This is the foot of a table-mounted robot arm, 600 a year. Heights count from its underside.

Below: four M8 bolts on a 146 mm circle at 0, 90, 180 and 270°, and two 6 mm dowels on the same circle at 135 and 315°. Above, at 35 mm: the first joint's flange, 130 across, with a 110 mm pilot 3 mm long, twelve M4 on a 120 circle, the first at 15°, and a 3 mm dowel at 30° on the same circle. The housing over it is 132 across and starts at 44 mm. On one side its port and the next housing reach out over the bolt circle, from 54 mm up, and turn with the joint. A straight key must still reach the M8 screws.

An M16x1.5 power socket enters at 45°, 17 mm up. A 60 x 74 x 5 mm cover, its middle 20 mm from the axis on the side away from the socket, closes the underside with four M3 on 38 x 61 mm. It carries a 32 x 50 mm board inward. We also need an M4 earth point inside, and an M2.5 thread in the floor for the 6 mm stud of a cable tie post, 18 mm from the axis toward the socket and 2.5 mm to the left of that line. Hard stops put 250 N m through the foot. Expect dust and splashes.

The foot joins an M8 circle to a joint face and houses the inlet. It is turned from 6061-T6 bar, then milled and painted; at 600 a year that needs no casting pattern.

- The rim is 165 across, which leaves 5 mm outside the 9 mm bolt holes. It flares into a 130 mm neck under the joint face.
- Four pockets leave 10 mm under the M8 heads. Their backs lie at 65.5 mm radius, just outside the neck, so a key at 73 mm passes the housing's barrel. A screw under the side port is reached after a quarter turn of the joint.
- A 250 N m stop loads one bolt with about 250 / 0.146 = 1.7 kN.
- One dowel hole is round. The other is a radial slot 7.5 mm long, so small errors in spacing don't jam it.
- The 110 mm bore leaves room for wires above an 8.8 mm floor. A 5.3 mm recess keeps the cover 0.3 mm clear of the table, and a 52 x 53 mm window lets the board through.
- The socket gets a flat seat 22 mm across.

The part in CadQuery (millimetres):

```python
"""Base."""

import math
import cadquery as cq

SHOULDER_HEIGHT = 120  # the second joint's axis above the foot's underside
LEAD = 0.4  # lead-in chamfer
RING = 8.5  # height of the joint's flange between foot and housing
JOINT_GAP = 0.5
FACE_SCREWS = 12
DOWEL, DOWEL_LENGTH, DOWEL_ANGLE = 3, 8, 30
FACE_OD, FACE_PCD, FACE_PILOT, FACE_M, FACE_PITCH = 130, 120, 110, 4, 0.7
PILLAR_STUD = 6
PILLAR_M = 2.5
PILLAR_COUNTERBORE = 4
ANCHOR_REACH = 6.5
HOUSING_OUT = 76
FOOT_D, FOOT_PCD, FOOT_RIM, FOOT_FLARE, FOOT_CLEAR = 165, 146, 12, 28, 9
FOOT_HEIGHT = SHOULDER_HEIGHT - HOUSING_OUT - JOINT_GAP - RING
FOOT_POCKET, FOOT_POCKET_CORNER, FOOT_POCKET_BACK, FOOT_SEAT = 44, 12, 65.5, 10
COVER_X, COVER_SIZE, COVER_WINDOW = -20, (60, 74, 7), (52, 53, 5)  # length, width and corner radius
COVER_DEPTH = 5.3
COVER_PLAY = 0.4
COVER_M = 3
COVER_SCREWS = [(x, y) for x in (-19, 19) for y in (-30.5, 30.5)]
FOOT_FLOOR = COVER_DEPTH + 3.5
FOOT_DOWEL, FOOT_DOWEL_ANGLES, FOOT_SPOT, FOOT_SPOT_Z = 6, (135, 315), 12, 15
FOOT_SLOT = 1.5  # the first dowel's hole is this much longer along the radius
SOCKET_ANGLE, SOCKET_Z, SOCKET_R, SOCKET_M, SOCKET_SPOT = 45, 17, 63.5, 16, 22
FILTER_SOCKET_Y, EARTH_AT, EARTH_M, FOOT_TIE_X = 9, (18, -24), 4, 18
UP = (0, 0, 1)


def polar(r, angle, z=0):
    return (r * math.cos(math.radians(angle)), r * math.sin(math.radians(angle)), z)


def drilled(d, deep):
    """Cutter of a blind hole, down from the origin to the drill's point."""
    r = d / 2
    point = deep + r / math.tan(math.radians(70))
    return (
        cq.Workplane("XZ")
        .polyline([(0, 0), (r, 0), (r, -deep), (0, -point)])
        .close()
        .revolve(360, (0, 0), (0, 1))
        .val()
    )


COVER_RECESS = (COVER_SIZE[0] + 2 * COVER_PLAY, COVER_SIZE[1] + 2 * COVER_PLAY, COVER_SIZE[2])
FOOT_POST = (FOOT_TIE_X, FILTER_SOCKET_Y - ANCHOR_REACH)
UNDERSIDE = cq.Plane(origin=(0, 0, 0), xDir=polar(1, SOCKET_ANGLE), normal=UP)
SOCKET_AXIS = cq.Plane(origin=(0, 0, SOCKET_Z), xDir=UP, normal=polar(1, SOCKET_ANGLE))

# turned body
neck, bore = FACE_OD / 2, FACE_PILOT / 2
base = (
    cq.Workplane("XZ")
    .polyline([
        (0, 0), (FOOT_D / 2, 0), (FOOT_D / 2, FOOT_RIM), (neck, FOOT_FLARE),
        (neck, FOOT_HEIGHT), (bore, FOOT_HEIGHT), (bore, FOOT_FLOOR), (0, FOOT_FLOOR),
    ])
    .close()
    .revolve(360, (0, 0), (0, 1))
)
for z, radius in ((FOOT_RIM, 2), (FOOT_FLARE, 8), (FOOT_FLOOR, 1)):
    base = base.edges(cq.selectors.NearestToPointSelector((0, 0, z))).fillet(radius)
base = base.faces("<Z").edges().chamfer(0.5).faces(">Z").edges().chamfer(LEAD)

# pockets and holes for the foot's screws
base = base.cut(
    cq.Workplane("XY", origin=(0, 0, FOOT_SEAT))
    .polarArray(FOOT_POCKET_BACK + FOOT_POCKET / 2, 0, 360, 4)
    .rect(FOOT_POCKET, FOOT_POCKET)
    .extrude(FOOT_HEIGHT)
    .edges("|Z")
    .fillet(FOOT_POCKET_CORNER)
)
base = base.cut(
    cq.Workplane("XY").polarArray(FOOT_PCD / 2, 0, 360, 4).circle(FOOT_CLEAR / 2).extrude(FOOT_SEAT + 1)
)

# the foot's dowels, one in a slot
base = base.cut(
    cq.Workplane("XY", origin=(0, 0, FOOT_SPOT_Z))
    .pushPoints([polar(FOOT_PCD / 2, a)[:2] for a in FOOT_DOWEL_ANGLES])
    .circle(FOOT_SPOT / 2)
    .extrude(FOOT_HEIGHT)
)
base = base.cut(
    cq.Workplane("XY", origin=polar(FOOT_PCD / 2, FOOT_DOWEL_ANGLES[0]))
    .slot2D(FOOT_SLOT + FOOT_DOWEL, FOOT_DOWEL, FOOT_DOWEL_ANGLES[0])
    .extrude(FOOT_SPOT_Z)
)
base = base.cut(
    cq.Workplane("XY", origin=polar(FOOT_PCD / 2, FOOT_DOWEL_ANGLES[1]))
    .circle(FOOT_DOWEL / 2)
    .extrude(FOOT_SPOT_Z)
)

# cover recess, window and screws
for (length, width, corner), deep in ((COVER_RECESS, COVER_DEPTH), (COVER_WINDOW, FOOT_FLOOR)):
    base = base.cut(
        cq.Workplane(UNDERSIDE)
        .center(COVER_X, 0)
        .rect(length, width)
        .extrude(deep)
        .edges("|Z")
        .fillet(corner)
    )
base = base.cut(
    cq.Workplane(UNDERSIDE)
    .center(COVER_X, 0)
    .pushPoints(COVER_SCREWS)
    .circle(COVER_M / 2)
    .extrude(FOOT_FLOOR)
)

# earth screw and pillar in the floor
base = base.cut(cq.Workplane(UNDERSIDE).center(*EARTH_AT).circle(EARTH_M / 2).extrude(FOOT_FLOOR))
base = base.cut(
    cq.Workplane(UNDERSIDE)
    .center(*FOOT_POST)
    .circle(PILLAR_M / 2)
    .extrude(FOOT_FLOOR)
    .union(
        cq.Workplane(UNDERSIDE)
        .center(*FOOT_POST)
        .circle(PILLAR_COUNTERBORE / 2)
        .extrude(FOOT_FLOOR - PILLAR_STUD)
    )
)

# threads and dowel hole in the joint's face
thread = 1.5 * FACE_M + 1.5
screw = drilled(FACE_M - FACE_PITCH, thread + 1.5 * FACE_PITCH + 0.25)
dowel = drilled(DOWEL, DOWEL_LENGTH / 2 + 1)
screws = cq.Workplane("XY", origin=(0, 0, FOOT_HEIGHT)).polarArray(
    FACE_PCD / 2, 180 / FACE_SCREWS, 360, FACE_SCREWS
)
base = base.cut(screws.eachpoint(lambda loc: screw.moved(loc)))
base = base.cut(screws.circle(FACE_M / 2).extrude(-thread))
base = base.cut(cq.Workplane(obj=dowel.moved(cq.Location(polar(FACE_PCD / 2, DOWEL_ANGLE, FOOT_HEIGHT)))))

# socket through the wall
base = base.cut(
    cq.Workplane(SOCKET_AXIS).workplane(offset=SOCKET_R).circle(SOCKET_SPOT / 2).extrude(FOOT_D / 2)
)
base = base.cut(
    cq.Workplane(SOCKET_AXIS).workplane(offset=bore - 1).circle(SOCKET_M / 2).extrude(FOOT_D / 2)
)

result = base
```
